This is the motor-side end of a greased 37 mm spur gearbox; we need 8,000 a year. Origin: motor axis at the motor's face, z toward the output, mm.

- Motor: boss 6.9 × 2, M2.5 threads at radius 8.5, at 137° and 317°.
- Three fixed dowels, 2 m6 × 20, from z 0: (−9.60, 1.69), (−0.56, 5.35), (8.31, 1.31). Gears 15.2 across turn on them, undersides at z 3.5, 6 and 11.
- Output at (0, −7): gear 19.2 across from z 13.5; bush 5 outside, its flange seated at z 3 and its tail ending at z 0.
- Sleeve, 35.6 bore and 37 outside, starts at z 1 and aligns us with the front plate.
- Front plate: inner face at z 18.5, M2 screws on a 31 circle at 90°, 210° and 330°.

A stall puts 195 N on the last gear's teeth.

Gear centres decide how this part is made. Zinc die casting gives the plate, bosses and pillars in one shot at 8,000 a year, but not accurate holes. The dowel holes and both seats are therefore reamed in one jig that holds the casting by its spigot.

- The plate is 3 mm thick, so the bush ends flush with the motor's face.
- The dowel holes are 1.99 mm, for a press fit.
- Bosses 0.35, 2.85 and 7.85 mm high set the gear levels, with 0.15 mm free under each.
- Three pillars, 3.8 mm across at the top, rise 15.5 mm to the front plate and are tapped M2. They pass between the gears and the sleeve, and have 0.8° of draft.
- The spigot is 35.68 mm, 0.08 over the sleeve's bore, so the sleeve grips and centres it. A 1 mm rim stops the sleeve.
- The motor screws' countersinks are 0.5 mm deeper than flush, so the first gear passes 1 mm above the head beneath it.

CAD program (FreeCAD, mm):

```python
"""Gearbox base."""

import math
import FreeCAD as App
import Part
from FreeCAD import Vector

box_d, box_length, shaft_offset = 37, 22, 7
base_t = 3
base_rim = 1
front_t = 3.5
sleeve_t = 0.7
sleeve_bore, sleeve_press = box_d - 2 * sleeve_t, 0.08                     # the sleeve is pressed on both spigots, up to the rims
spigot_d = sleeve_bore + sleeve_press
room = box_length - base_t - front_t
pillar_circle, pillar_d, pillar_angles, pillar_thread, pillar_drill = 31, 3.8, (90, 210, 330), 7.5, 9.5
motor_sink = 5.5
lead_in = 0.3
stud_d = 3.3
pin_hole = 1.99
rear_bush = (3, 5, 4)
cast_draft = 1.5
module, pinion_teeth, cluster_teeth, output_teeth = 0.5, 10, 29, 37
gear_w, pinion_w, gear_gap, end_play = 2, 5, 0.5, 0.3
first_pin_angle, last_pin_angle = 170, 45
levels = [gear_gap + k * (gear_w + gear_gap) for k in range(2)]
levels += [level + gear_w + gear_gap + pinion_w for level in levels]
motor_seat_d = 7
motor_screw_r, motor_screw_angles, motor_screw_sunk = 8.5, (137, 317), 0.5
UP, DOWN = Vector(0, 0, 1), Vector(0, 0, -1)


def at_angle(r, angle):
    return Vector(r * math.cos(math.radians(angle)), r * math.sin(math.radians(angle)), 0)


def bearing_of(a, b):
    """Angle of the direction from a to b."""
    return math.degrees(math.atan2(b.y - a.y, b.x - a.x))


def tapped_hole(d, pitch, thread, drilled):
    """A blind tapped hole that goes down from z = 0 and ends in the drill's point."""
    core = (d - pitch) / 2
    point = 0.6 * core
    return Part.makeCylinder(d / 2, thread, Vector(0, 0, -thread)).multiFuse([
        Part.makeCylinder(core, drilled - thread, Vector(0, 0, -drilled)),
        Part.makeCone(0, core, point, Vector(0, 0, -drilled - point)),
    ]).removeSplitter()


def countersunk_hole(r, sink_r, depth, mouth, direction):
    """A hole with a 90 degree countersink that goes from its mouth along direction."""
    hole = Part.makeCylinder(r, depth, mouth, direction)
    sink = Part.makeCone(sink_r, r, sink_r - r, mouth, direction)
    return hole.fuse(sink).removeSplitter()


output_at = Vector(0, -shaft_offset, 0)
stage_distance = module * (pinion_teeth + cluster_teeth) / 2
first_pin = at_angle(stage_distance, first_pin_angle)
last_pin = output_at + at_angle(module * (pinion_teeth + output_teeth) / 2, last_pin_angle)
middle_pin = first_pin + at_angle(stage_distance, bearing_of(first_pin, last_pin) + math.degrees(math.acos((last_pin - first_pin).Length / 2 / stage_distance)))
gear_pins = [first_pin, middle_pin, last_pin]
pillars = [at_angle(pillar_circle / 2, a) for a in pillar_angles]
motor_screws = [at_angle(motor_screw_r, a) for a in motor_screw_angles]
base_studs = [level - end_play / 2 for level in levels[:3]]              # heights of the bosses that locate the cluster gears


def drafted(d, height, draft=cast_draft):
    """A round boss that stands on z = 0 and is d across at its top."""
    return Part.makeCone(d / 2 + height * math.tan(math.radians(draft)), d / 2, height)


def base_casting():
    lean = math.tan(math.radians(cast_draft))
    rim = Part.makeCone(box_d / 2, box_d / 2 - base_rim * lean, base_rim)
    spigot = Part.makeCylinder(spigot_d / 2, base_t - base_rim, Vector(0, 0, base_rim))
    floor = Vector(0, 0, base_t)
    bosses = [drafted(pillar_d, room, 0.8).translated(p + floor) for p in pillars]
    for pin, height in zip(gear_pins, base_studs):
        bosses.append(drafted(stud_d, height).translated(pin + floor))
    return rim.multiFuse([spigot] + bosses).removeSplitter()


base = base_casting()
holes = []
for mouth, direction, seat in ((Vector(0, 0, 0), UP, motor_seat_d), (output_at + Vector(0, 0, base_t), DOWN, rear_bush[1])):
    holes.append(countersunk_hole(seat / 2, seat / 2 + lead_in, base_t, mouth, direction))
for pin in gear_pins:
    holes.append(Part.makeCylinder(pin_hole / 2, base_t + room, pin))
for screw in motor_screws:
    holes.append(countersunk_hole(2.7 / 2, motor_sink / 2 + motor_screw_sunk, base_t, screw + Vector(0, 0, base_t), DOWN))
for pillar in pillars:
    holes.append(tapped_hole(2, 0.4, pillar_thread, pillar_drill).translated(pillar + Vector(0, 0, base_t + room)))
for hole in holes:
    base = base.cut(hole)

result = base.removeSplitter()
Part.show(result)
```
